Two of these a year join the floats of a single small recovery boat and carry its equipment box. All positions count from the rod's middle.

- The floats are soft closed-cell foam, 60 mm thick, centred 97.5 mm to each side, with a 7 mm bore right through. The rod has to enter by hand without tearing the foam, and then hold by its grip.
- The box stands on the rod, with a flat underside 125 mm wide.
- A 3 mm cord hooks under the rod outside each float, its centre at 128.7 mm. It must not slip off.
- Worst load: 15 N upwards at one float's centre, when that float is pushed under.
- Crate width: 330 mm.
- Fresh water; low weight matters.

The foam sets the diameter: 8 mm in a 7 mm bore gives 1 mm of grip. The load is small. 15 N at 35 mm outside the box's support makes 525 N mm, and an 8 x 1 mm tube with a section modulus of 34 mm³ sees 15 MPa. A solid bar would weigh more than twice as much for nothing, so I take aluminium 6063-T6 tube, which also stands fresh water bare.

It is 300 mm long. Each end stands 22.5 mm out of its float and about 20 mm past the cord, and the whole stays inside the crate.

The tube is sawn, and each end is faced and given a 0.7 mm chamfer. That brings the tip down to 6.6 mm, smaller than the bore, so the rod opens the foam instead of cutting it.

CAD program (FreeCAD, mm):

```python
"""Cross rod."""

import FreeCAD as App
import Part
from FreeCAD import Vector

ROD_D, ROD_WALL, ROD_L, ROD_CHAMFER = 8, 1, 300, 0.7

start = Vector(0, -ROD_L / 2, 0)
axis = Vector(0, 1, 0)

rod = Part.makeCylinder(ROD_D / 2, ROD_L, start, axis)
rod = rod.cut(Part.makeCylinder(ROD_D / 2 - ROD_WALL, ROD_L, start, axis))

outer_edges = [
    e for e in rod.Edges
    if isinstance(e.Curve, Part.Circle) and abs(e.Curve.Radius - ROD_D / 2) < 1e-6
]
rod = rod.makeChamfer(ROD_CHAMFER, outer_edges)

result = rod
Part.show(result)
```
